On each foot of a walking toy, two upright brackets 32 mm apart carry a ball joint between them. Each plugs into the sole through two vertical 4.9 mm holes, 16 mm apart and 7.8 mm deep, with 6 mm counterbores 0.8 mm deep at both ends. Take the point 4 mm above the sole's seat and over the inner hole as datum. The brackets must hold two cross axles, 4.78 mm over the arms, that reach toward the other bracket and are joined midway to its own: one 16 mm above the datum and one 16 mm outboard of it. Neither may turn. The ball sits 9 mm outboard of the upper axle. It pushes and pulls with 2 N in walking and about 19 N if the foot jams, shared by both brackets. A child fits them by hand, and 80,000 are made a year.

An L with three hole positions on each arm reaches both axles from the two sole holes. Its end holes are cross-shaped, so the axles can't turn and the ball keeps pointing outward.

The pins are moulded on, which saves a child four loose pins per foot. They decide the material. A slotted pin has to spring each time it goes in, and acetal does that well. Each pin is 4.98 mm only on its outer half, over the slot, has a lip that catches beyond the hole, and slopes at 45 degrees behind the lip so it pulls out again.

The lower edge is filled out to a flat foot 4 mm below the hole line, so the bracket stands squarely on the sole. The mould parts at half thickness, and one slide carries the cores of both pins. Pockets thin the material between holes.

The part in build123d (millimetres):

```python
"""Rod bracket. Bent 3 x 3, with two pins that stand in the sole's frame.

The origin is the brief's datum; x points outboard, y up and z along the axles.
"""

import math
from functools import cache
from build123d import *

PITCH = 8
GAP = 0.2  # between neighbours on the grid
THICK = PITCH - GAP  # a beam, along its holes
WIDE = 7.4  # a beam, across its holes
HOLE, HOLE_LAND = 4.9, 0.3  # pin hole of the system; a friction pin grips its parallel land
COUNTERBORE, COUNTERBORE_DEPTH = 6, 0.8  # 6.2 in the system, which leaves too thin a rim
DRAFT = 0.6
SLOPE = math.tan(math.radians(DRAFT))
POCKET, POCKET_DEPTH, POCKET_RING = 5.2, 2.9, 7.1  # coring between two holes
CROSS, CROSS_FREE = 4.74, 4.9  # cross hole: one pair of slots grips the axle's tips and the other is free, so the wall springs oval
CROSS_ARM, CROSS_LAND, CROSS_LEAD = 1.88, 1, 0.35
SMOOTH, TIGHT = 4.8, 4.98  # shank of every pin; the bands of a friction pin
SNUG = 4.9  # a pivot pin's lands, at both ends of each hole, where its draft has widened it
BAND, BAND_RAMP, BAND_SLOT = 1, 0.5, 6  # a band lies over a slot, where the wall gives
COLLAR, COLLAR_HALF = 5.8, 0.8
LIP, LIP_LEAD, LIP_LAND, LIP_FLATS, PIN_TIP = 5.5, 0.35, 0.1, 2.8, 4.8
PIN_BORE, PIN_SLOT, PIN_SLOT_LONG = 2.8, 1.5, 6.8
X, Y, Z = Vector(1, 0, 0), Vector(0, 1, 0), Vector(0, 0, 1)


def place(at, x=X, z=Z):
    """Where a piece lies: its origin, and the ways that its own x and z point."""
    return Plane(origin=at, x_dir=x, z_dir=z).location


@cache
def pin_hole(bore=HOLE):
    """Through a beam along z, with a counterbore at each end."""
    floor = THICK / 2 - COUNTERBORE_DEPTH
    with BuildPart() as hole:
        with BuildSketch(Plane.XZ):
            Polygon((0, 0), (bore / 2, 0), (bore / 2, HOLE_LAND / 2), (bore / 2 + (floor - HOLE_LAND / 2) * SLOPE, floor), (COUNTERBORE / 2, floor),
                    (COUNTERBORE / 2 + (PITCH / 2 - floor) * SLOPE, PITCH / 2), (0, PITCH / 2), align=None)
            mirror(about=Plane.XZ)
        revolve(axis=Axis.Z)
    return hole.part


def cross_slots(across, length):
    """One pair of slots along z, with a lead-in at both mouths; their tips lie on y and are parallel over a land in the middle."""
    flank, end = CROSS_ARM / 2 + (length / 2 - CROSS_LEAD) * SLOPE, (length + GAP) / 2
    with BuildPart() as slots:
        with BuildSketch(Plane.XZ):
            Polygon((0, 0), (CROSS_ARM / 2, 0), (flank, length / 2 - CROSS_LEAD), (flank + CROSS_LEAD + GAP / 2, end), (0, end), align=None)
            mirror(about=Plane.XZ)
            mirror(about=Plane.YZ)
        extrude(amount=PITCH / 2, both=True)
        with BuildSketch(Plane.XZ):
            Polygon((0, 0), (across / 2, 0), (across / 2, CROSS_LAND / 2), (across / 2 + (end - CROSS_LAND / 2) * SLOPE, end), (0, end), align=None)
            mirror(about=Plane.XZ)
        revolve(axis=Axis.Z, mode=Mode.INTERSECT)
    return slots.part


@cache
def cross_hole(length=THICK):
    """For an axle along z, about its middle."""
    with BuildPart() as hole:
        add(cross_slots(CROSS, length))
        add(cross_slots(CROSS_FREE, length), rotation=(0, 0, 90))
    return hole.part


@cache
def pocket():
    """The coring between two holes that lie along x, in both faces."""
    with BuildPart() as core:
        with BuildSketch(Plane.XY.offset(THICK / 2)):
            Rectangle(PITCH, POCKET)
            with GridLocations(PITCH, 0, 2, 1):
                Circle(POCKET_RING / 2, mode=Mode.SUBTRACT)
        extrude(amount=-POCKET_DEPTH, taper=DRAFT)
        mirror(about=Plane.XY)
    return core.part


@cache
def prong(holes, shank):
    """One end of a pin, along x from the middle of its collar: hollow, slotted, with a lip that catches in the counterbore.

    The lip's back slopes at 45 degrees, so a hand pulls the pin out again. A friction pin is tight only on a band in each hole.
    A pivot pin turns on a land at each end of its hole, so that the beam on it hardly rocks.
    """
    end = holes * PITCH - GAP / 2
    crest = end - LIP_LEAD - LIP_LAND
    catch = crest - (LIP - shank) / 2
    middles = [(k + 0.5) * PITCH for k in range(holes)]
    bands = []
    if shank == TIGHT:
        for x in middles:
            bands += [(x - BAND / 2 - BAND_RAMP, SMOOTH / 2), (x - BAND / 2, shank / 2), (x + BAND / 2, shank / 2), (x + BAND / 2 + BAND_RAMP, SMOOTH / 2)]
    flank = [(COLLAR_HALF, SMOOTH / 2), *bands[:-2]]
    if shank == SNUG:
        flank = [(COLLAR_HALF, SNUG / 2), (COLLAR_HALF + BAND, SNUG / 2), (COLLAR_HALF + BAND + BAND_RAMP, SMOOTH / 2), (catch - BAND - BAND_RAMP, SMOOTH / 2), (catch - BAND, SNUG / 2)]
    with BuildPart() as pin:
        with BuildSketch():  # the last band runs on to the lip
            Polygon((0, PIN_BORE / 2), (end, PIN_BORE / 2 + end * SLOPE), (end, PIN_TIP / 2), (crest + LIP_LAND, LIP / 2), (crest, LIP / 2), (catch, shank / 2),
                    *reversed(flank), (COLLAR_HALF, COLLAR / 2), (0, COLLAR / 2), align=None)
        revolve(axis=Axis.X)
        with BuildSketch():
            with Locations((end, 0)):
                SlotOverall(2 * PIN_SLOT_LONG, PIN_SLOT)
            for x in middles[:-1] if bands else ():
                with Locations((x, 0)):
                    SlotOverall(BAND_SLOT, PIN_SLOT)
        extrude(amount=LIP, both=True, mode=Mode.SUBTRACT)
        with Locations(*[(catch, 0, side * (LIP_FLATS / 2 + 1)) for side in (-1, 1)]):
            Box(1, LIP, 2, align=(Align.MIN, Align.CENTER, Align.CENTER), mode=Mode.SUBTRACT)
    return pin.part


BRACKET_PINS = [(x, -PITCH / 2, 0) for x in (0, 2 * PITCH)]

with BuildPart() as bracket:
    with BuildSketch():
        SlotCenterPoint((PITCH, 0), (0, 0), WIDE)
        SlotCenterPoint((0, PITCH), (0, 0), WIDE)
        with Locations((PITCH, 0)):
            Rectangle(2 * PITCH + WIDE, PITCH / 2, align=(Align.CENTER, Align.MAX))
    extrude(amount=THICK / 2, both=True, taper=DRAFT)
    with Locations(*[place(Vector(at) + GAP / 2 * Y, -Y) for at in BRACKET_PINS]):
        Cylinder(COLLAR / 2, GAP, rotation=(0, 90, 0))
    with Locations(*[place(at, -Y) for at in BRACKET_PINS]):
        add(prong(1, TIGHT))
    with Locations((0, PITCH), (0, 0), (PITCH, 0)):
        add(pin_hole(), mode=Mode.SUBTRACT)
    with Locations((2 * PITCH, 0), (0, 2 * PITCH)):
        add(cross_hole(), mode=Mode.SUBTRACT)
    with Locations(*[place((k + 0.5) * PITCH * way, way) for way in (X, Y) for k in range(2)]):
        add(pocket(), mode=Mode.SUBTRACT)

result = bracket.part
```
